- Holds a signal lamp at a top corner of a feed wagon's stainless hopper.
- Datum: the lamp's axis and the underside of its foot.
- Lamp: 120 g, foot 48 mm across, widening to 58 mm. Two M4 screws stand 32 mm apart, in line with the direction to the hopper. The cable leaves downward, 16 mm to one side of the axis, in a conduit of up to 14 mm.
- The hopper's face is 42 mm from the axis. At one corner it is upright and 46 mm wide, with its middle 5 mm to one side of the axis; at the other it is 47 mm wide and leans 18° away above the shelf.
- Someone will grab it: allow 200 N down at the lamp's rim.
- Outdoor washing, feed dust.
- Two per wagon, 300 a year.

A flat tongue is enough: 4 mm 304, laser-cut and welded to the hopper along its straight edge. That edge is 40 mm wide. On the upright face, which is off the axis, 2 mm of it stand free at one end and the rest is welded. On the leaning face, 18° over 4 mm of thickness opens a gap of only 1.3 mm, which the weld fills. One shape therefore serves both corners.

The grab decides the thickness. 200 N at the lamp's rim, 71 mm from the root, makes 14.2 N m. On 40 × 4 mm that is 133 MPa, below the yield of 304.

The outer end is a half circle of 28 mm radius, so it carries the whole foot and shows no corner beyond the lamp. The two M4 holes are tapped in the plate, which gives more than five turns of thread and needs no nuts. A 15 mm hole beside the axis passes the conduit.

The model, in build123d:

```python
"""Lamp shelf."""

from build123d import *

class Via(tuple):
    """A point of an outline that an arc runs through."""


def outline(plane, points):
    """A closed outline on the plane; a third number rounds that corner."""
    ring = [*points, points[0]]
    with BuildSketch(plane) as sketch:
        with BuildLine():
            for a, b, c in zip(ring, ring[1:], [*ring[2:], None]):
                if isinstance(b, Via):
                    ThreePointArc(a[:2], tuple(b), c[:2])
                elif not isinstance(a, Via):
                    Line(a[:2], b[:2])
        make_face()
        for p in points:
            if len(p) > 2:
                fillet(sketch.vertices().sort_by_distance((*p[:2], 0))[0], p[2])
    return sketch.sketch


def plate(plane, points, t, mode=Mode.ADD):
    extrude(outline(plane, points), amount=t, dir=plane.z_dir, mode=mode)


def holes(places, d, depth=20, inside=Location()):
    """Holes that reach depth to both sides of each place; inside is where the piece stands."""
    with Locations(*[inside.inverse() * p for p in places]):
        Hole(d / 2, depth)


LAMP_SHELF_T = 4
LAMP_HOLES = [Pos(0, way * 16) for way in (-1, 1)]
LAMP_CABLE = Pos(16, 0)

with BuildPart() as shelf:
    plate(Plane.XY.offset(-LAMP_SHELF_T), [(-20, 42), (-28, 0), Via((0, -28)), (28, 0), (20, 42)], LAMP_SHELF_T)
    holes(LAMP_HOLES, 4)
    holes([LAMP_CABLE], 15)

result = shelf.part
```
